Design the front half of a carriage that holds four roller axles, between which an arched cradle rolls. Datum: the roll axis, with x across, y to the rear from mid-carriage, z up.

- Axle ends bear at y -25, on M3 screws, at x ±29.5, z 63.2 and x ±64.7, z 84.9. The upper pair must be movable by 0.25 mm to set play.
- A mounting plate lies on top at z 142, with M3 screws at x ±50.3, y ±18. The front two need threads here. The rear two go on into nuts in the rear half's flange, which lies beneath this part from y 13 to 23.
- A 2 mm key must reach a screw at x 23.2, z 109.3 from the front.
- The cradle's screw heads pass at y -24.1. The camera needs a radius of 55 mm about the datum kept clear.

Each axle end carries up to 60 N at 3 g. Needed: 400 a year, light.

An upright leg for the axles and a level deck for the mounting plate make an L, so I bend one laser-cut sheet of 5052-H32, 1.9 mm thick, with a 2 mm inside radius. No joint lies in the load path between them.

The leg's inner face is at y -25, where the axles seat; that leaves 0.9 mm to the passing screw heads. It widens downward to reach the upper axles. Its foot is cut to a radius of 58.8 mm, which clears the camera and leaves 9.4 mm of metal below the lower axle holes.

Those lower holes are 3.1 mm and locate their screws. The upper ones are 3.6 mm, for 0.3 mm of adjustment. The deck takes clinch nuts in 4.2 mm holes at the front and has 3.4 mm holes at the rear, so the top screws also clamp the rear half's flange.

Slots and triangular windows lighten the leg. One slot, 4.4 mm wide, lets the key through. The deck runs on to x 70 and has further openings.

CAD program (build123d, mm):

```python
"""Front carriage plate."""

from math import atan2, cos, degrees, hypot, radians, sin
from build123d import *

THICK = 1.9
BEND_R = 2
M3_CLEAR = 3.4
CLINCH_HOLE = 4.2
M3_CLOSE = 3.2
TOP_Z = 142
TOP_SCREW = (50.3, 18)
LEG_Y, CARRIAGE_HALF, TONGUE_X = 25, 55, 70
LEG_BEND_Y = LEG_Y - BEND_R
LEG_PORT_X, LEG_PORT_DROP, LEG_PORT_D = 44, 5.6, 10
INNER_AXLE_HOLE, OUTER_AXLE_HOLE, POT_HOLE = 3.1, 3.6, 10  # the wide ones set the cradle's play and the sensor's mesh
LEG_CORNER, LEG_FOOT, LEG_ARCH_R = (74, 82), (31, 50), 58.8
LEG_VENTS, VENT_W = [((45.3, 97.3), (39.7, 118)), ((33.5, 102), (29.3, 118)), ((24.5, 106), (20.5, 118))], 4.4
LEG_WING, WING_CROWN = [(59, 78.5, 2), (24, 78.5, 3), (3, 100.3, 1.8)], (99.6, 19)
SERVO_WING_END = (9, 1.8)  # the wing under the roll servo is cut off level
LEG_GABLE, LEG_GUSSET = [(-17.5, 82, 1.8), (17.5, 82, 1.8), (0, 98, 1.8)], [(53, 75, 2), (35.5, 75, 2), (40.5, 66, 3)]
LEG_ARC_R, LEG_ARC_HALF, LEG_ARC_W, LEG_SPARE_X, LEG_SPARE_Z = 71.5, 17, 5.5, 53.5, (74, 130.5)
FRONT_EYE, FRONT_EYE_D, REAR_EYE, REAR_EYE_W = (-54, 103.5), 6.5, ((-54.5, 101), (-54, 105)), 10.5
DECK_HOLES, DECK_SPARES = [((0, 0), 20), ((-34, 0), 14)], [(63, 6), (63, -17)]
PAN_WINDOW, PAN_WINDOW_AT = (43, 14), (42, -5.5)
DECK_WINDOWS = [((-48, 0), (8, 22)), ((46, 8.8), (20, 8))]  # place and size
TRACK_OUT, TRACK_IN = 99.5, 77
ROLLER_GROOVE_D = 14.5
OUTER_ANGLE, INNER_ANGLE = 37.3, 25
SERVO_MID = 10
SERVO_HOLES = (48, 10)
SERVO_WINDOW = (40.8, 20.8)
MODULE = 0.7
SECTOR_TEETH = 283
PINION_TEETH = 36
PINION_ANGLE = 12
SENSOR_TEETH = 58
SENSOR_ANGLE = -10.5
BOARD_AT = (0.5, 108)
BOARD_HOLE_X = 21


def polar(radius, angle):
    """A point at an angle from the top, positive toward +x."""
    return radius * sin(radians(angle)), radius * cos(radians(angle))


def mirrored(points):
    return [(-p[0], *p[1:]) for p in points]


def outline(*corners):
    """A face through corners (x, y, fillet, point on the arc to the next corner); the last two may be left off."""
    edges = [Edge.make_three_point_arc(a[:2], a[3], b[:2]) if len(a) > 3 else Edge.make_line(a[:2], b[:2]) for a, b in zip(corners, corners[1:] + corners[:1])]
    with BuildSketch() as face:
        add(Face(Wire(edges)))
        for corner in corners:
            if len(corner) > 2 and corner[2]:
                fillet(face.vertices().sort_by_distance((*corner[:2], 0))[0], corner[2])
    return face.sketch


def slot(a, b, width):
    with BuildSketch() as face:
        with Locations(((a[0] + b[0]) / 2, (a[1] + b[1]) / 2)):
            SlotCenterToCenter(hypot(b[0] - a[0], b[1] - a[1]), width, rotation=degrees(atan2(b[1] - a[1], b[0] - a[0])))
    return face.sketch


def bend(centre, first, second, thickness, width, radius=BEND_R):
    """A right-angle bend of sheet about its centre, from one direction to the other."""
    with BuildPart() as quarter:
        with BuildSketch(Plane(centre, x_dir=first, z_dir=Vector(first).cross(Vector(second)))):
            Circle(radius + thickness)
            Circle(radius, mode=Mode.SUBTRACT)
            Rectangle(2 * radius + thickness, 2 * radius + thickness, align=Align.MIN, mode=Mode.INTERSECT)
        extrude(amount=width / 2, both=True)
    return quarter.part


OUTER_ROLLERS = [polar(TRACK_OUT + ROLLER_GROOVE_D / 2, side * OUTER_ANGLE) for side in (-1, 1)]
INNER_ROLLERS = [polar(TRACK_IN - ROLLER_GROOVE_D / 2, side * INNER_ANGLE) for side in (-1, 1)]
ROLLERS = OUTER_ROLLERS + INNER_ROLLERS
AXLE_HOLES = [(at, OUTER_AXLE_HOLE if at in OUTER_ROLLERS else INNER_AXLE_HOLE) for at in ROLLERS]
PINION_AT = polar(MODULE * (SECTOR_TEETH + PINION_TEETH) / 2 + 0.05, PINION_ANGLE)
SENSOR_AT = polar(MODULE * (SECTOR_TEETH + SENSOR_TEETH) / 2 + 0.05, SENSOR_ANGLE)
LUG_HOLES = [(SERVO_MID + i * SERVO_HOLES[0] / 2, j * SERVO_HOLES[1] / 2) for i in (-1, 1) for j in (-1, 1)]
ROLL_LUGS = [(PINION_AT[0] + x, PINION_AT[1] + y) for x, y in LUG_HOLES]
BOARD_POSTS = [(BOARD_AT[0], BOARD_AT[1] + side * BOARD_HOLE_X) for side in (-1, 1)]
TOP_SCREWS = [(i * TOP_SCREW[0], j * TOP_SCREW[1]) for j in (-1, 1) for i in (-1, 1)]


def carriage_leg(front, bend_z):
    with BuildSketch() as leg:
        add(outline((CARRIAGE_HALF, bend_z), (*LEG_CORNER, 7), (*LEG_FOOT, 11, (0, LEG_ARCH_R)), (-LEG_FOOT[0], LEG_FOOT[1], 11), (-LEG_CORNER[0], LEG_CORNER[1], 7), (-CARRIAGE_HALF, bend_z)))
        SlotArc(Edge.make_three_point_arc(*[polar(LEG_ARC_R, k * LEG_ARC_HALF) for k in (-1, 0, 1)]), LEG_ARC_W, mode=Mode.SUBTRACT)
        for side in (-1, 1):
            flip = lambda points: points if side > 0 else mirrored(points)
            add(outline(*flip(LEG_GUSSET)), mode=Mode.SUBTRACT)
            with Locations((side * LEG_SPARE_X, LEG_SPARE_Z[0])):
                Circle(M3_CLEAR / 2, mode=Mode.SUBTRACT)
            if front or side < 0:  # the roll servo takes the rear leg's right side
                a, b, c = flip(LEG_WING)
                add(outline(a, b, (*c, polar(WING_CROWN[0], side * WING_CROWN[1]))), mode=Mode.SUBTRACT)
                for ends in LEG_VENTS if front else LEG_VENTS[:1]:
                    add(slot(*flip(ends), VENT_W), mode=Mode.SUBTRACT)
                with Locations((side * LEG_SPARE_X, LEG_SPARE_Z[1])):
                    Circle(M3_CLEAR / 2, mode=Mode.SUBTRACT)
                with Locations((side * LEG_PORT_X, bend_z - LEG_PORT_DROP)):
                    Circle(LEG_PORT_D / 2, mode=Mode.SUBTRACT)
        for at, d in AXLE_HOLES:
            with Locations(at):
                Circle(d / 2, mode=Mode.SUBTRACT)
        if front:
            add(outline(*LEG_GABLE), mode=Mode.SUBTRACT)  # the rear leg has the board's lower post there
            with Locations(FRONT_EYE):
                Circle(FRONT_EYE_D / 2, mode=Mode.SUBTRACT)
        else:
            add(slot(*REAR_EYE, REAR_EYE_W), mode=Mode.SUBTRACT)
            crown = polar(*WING_CROWN)
            add(outline(*LEG_WING[:2], (SERVO_WING_END[0], crown[1], SERVO_WING_END[1]), (*crown, 0, polar(WING_CROWN[0], 1.5 * WING_CROWN[1]))), mode=Mode.SUBTRACT)
            with Locations((PINION_AT[0] + SERVO_MID, PINION_AT[1])):
                RectangleRounded(*SERVO_WINDOW, 1, mode=Mode.SUBTRACT)
            with Locations(*ROLL_LUGS):
                Circle(M3_CLOSE / 2, mode=Mode.SUBTRACT)
            with Locations(SENSOR_AT):
                Circle(POT_HOLE / 2, mode=Mode.SUBTRACT)
            with Locations(*BOARD_POSTS):
                Circle(CLINCH_HOLE / 2, mode=Mode.SUBTRACT)
    return leg.sketch


def carriage_plate(side, top, flange):
    """A leg on that side of the middle, with this flange bent inward at the top."""
    bend_z = top - THICK - BEND_R
    with BuildPart() as plate:
        extrude(Plane.XY.offset(top) * flange, THICK, dir=(0, 0, -1))
        add(bend((0, side * LEG_BEND_Y, bend_z), (0, 0, 1), (0, side, 0), THICK, 2 * CARRIAGE_HALF))
        extrude(Plane.XZ.offset(-side * LEG_Y) * carriage_leg(side < 0, bend_z), THICK, dir=(0, side, 0))
    return plate.part


with BuildSketch() as deck:
    add(outline((-CARRIAGE_HALF, -LEG_BEND_Y), (TONGUE_X, -LEG_BEND_Y, 4), (TONGUE_X, LEG_BEND_Y, 4), (-CARRIAGE_HALF, LEG_BEND_Y, 2)))
    for at, d in DECK_HOLES:
        with Locations(at):
            Circle(d / 2, mode=Mode.SUBTRACT)
    with Locations(PAN_WINDOW_AT):
        RectangleRounded(*PAN_WINDOW, 1, mode=Mode.SUBTRACT)
    for at, size in DECK_WINDOWS:
        with Locations(at):
            RectangleRounded(*size, 2, mode=Mode.SUBTRACT)
    with Locations(*DECK_SPARES):
        Circle(M3_CLEAR / 2, mode=Mode.SUBTRACT)
    for x, y in TOP_SCREWS:
        with Locations((x, y)):
            Circle((CLINCH_HOLE if y < 0 else M3_CLEAR) / 2, mode=Mode.SUBTRACT)

result = carriage_plate(-1, TOP_Z, deck.sketch)
```
